- Carries two folding blades on a drone's motor; a separate flat cap closes the far side.
- Datum: the motor's face and axis.
- Motor: 10 mm pilot, 3 mm high; four M3 threads on a 20 mm circle, whose screws come through cap and hub.
- Blade pivots: 28 mm each side of the axis. Each blade root is 7 mm thick with an 8 mm end radius, and turns on a sleeve 9.2 mm long between hub and cap.
- An M4 screw comes from the cap through each sleeve.
- Blades swing 90° each way and must not go further.
- At 4,300 rpm each 24 g blade, centred about 130 mm out, pulls with about 630 N. Thrust is 60 N, torque 1.8 N m.
- Yearly need: 400. Rain and dust.

The blades' pull decides the layout. Each pivot screw is held at both ends, in this hub and in the cap, so neither end has to work as a cantilever.

The hub is milled from 6061-T6 bar in two set-ups. Its base plate is 4.5 mm thick and 18 mm wide at the pivots, with the M4 threads cut straight into it. Even if the plate took all 630 N, the metal beside the thread, 14 x 4.5 = 63 mm², would see 10 MPa of tension. The blade lies on a 1.6 mm washer, so its pull would act 1.6 + 3.5 + 2.25 = 7.35 mm above the plate's middle and bend it too: 630 x 7.35 / (14 x 4.5² / 6) = 98 MPa. Together that is 108 MPa, under half of the alloy's yield strength of 240 MPa.

A central block rises 9.2 mm above the plate, the same as the sleeves, so the cap clamps on all of them together. The block's ends are hollowed to 9.5 mm about each pivot. That leaves 1.5 mm round the blade's root, and the corners stop a folded blade.

A 10 mm bore centres the hub on the motor's pilot, and four 3.2 mm holes pass the M3 screws. The outline is a smooth hull, 26 mm wide in the middle.

The model, in build123d:

```python
"""Propeller hub."""

import math
from build123d import *

PROP_PCD = 20
PILOT_D = 10
PIVOT_R = 28
HUB_W = 26
HUB_T = 4.5
HUB_GAP = 9.2
ROOT_R = 8
CUT = Mode.SUBTRACT


def sin(degrees):
    return math.sin(math.radians(degrees))


def cos(degrees):
    return math.cos(math.radians(degrees))


def ring(diameter, count, start=0):
    return [(diameter / 2 * cos(start + 360 * k / count), diameter / 2 * sin(start + 360 * k / count)) for k in range(count)]


def rod(diameter, z0, z1, places=((0, 0),), plane=Plane.XY):
    """Round bosses or holes from z0 to z1, at places in a plane."""
    return [(plane * Solid.make_cylinder(diameter / 2, abs(z1 - z0), Plane((x, y, min(z0, z1))))) for x, y in places]


def hub_plan():
    with BuildSketch() as plan:
        with Locations((-PIVOT_R, 0), (PIVOT_R, 0)):
            Circle(ROOT_R + 1)
        with Locations((-8, 0), (8, 0)):
            Circle(HUB_W / 2)
        make_hull()
    return plan.sketch


pivots = [(-PIVOT_R, 0), (PIVOT_R, 0)]
with BuildPart() as hub:
    extrude(hub_plan(), amount=HUB_T)
    with BuildSketch(Plane.XY.offset(HUB_T)):
        add(hub_plan())
        Rectangle(2 * (PIVOT_R - ROOT_R), 2 * HUB_W, mode=Mode.INTERSECT)  # its ends stop the folded blades
        with Locations(pivots):
            Circle(ROOT_R + 1.5, mode=CUT)
    extrude(amount=HUB_GAP)
    add(rod(PILOT_D, 0, 20) + rod(3.2, 0, 20, ring(PROP_PCD, 4, 45)) + rod(4, 0, HUB_T, pivots), mode=CUT)  # motor bell: four M3 on a 20 mm circle

result = hub.part
```
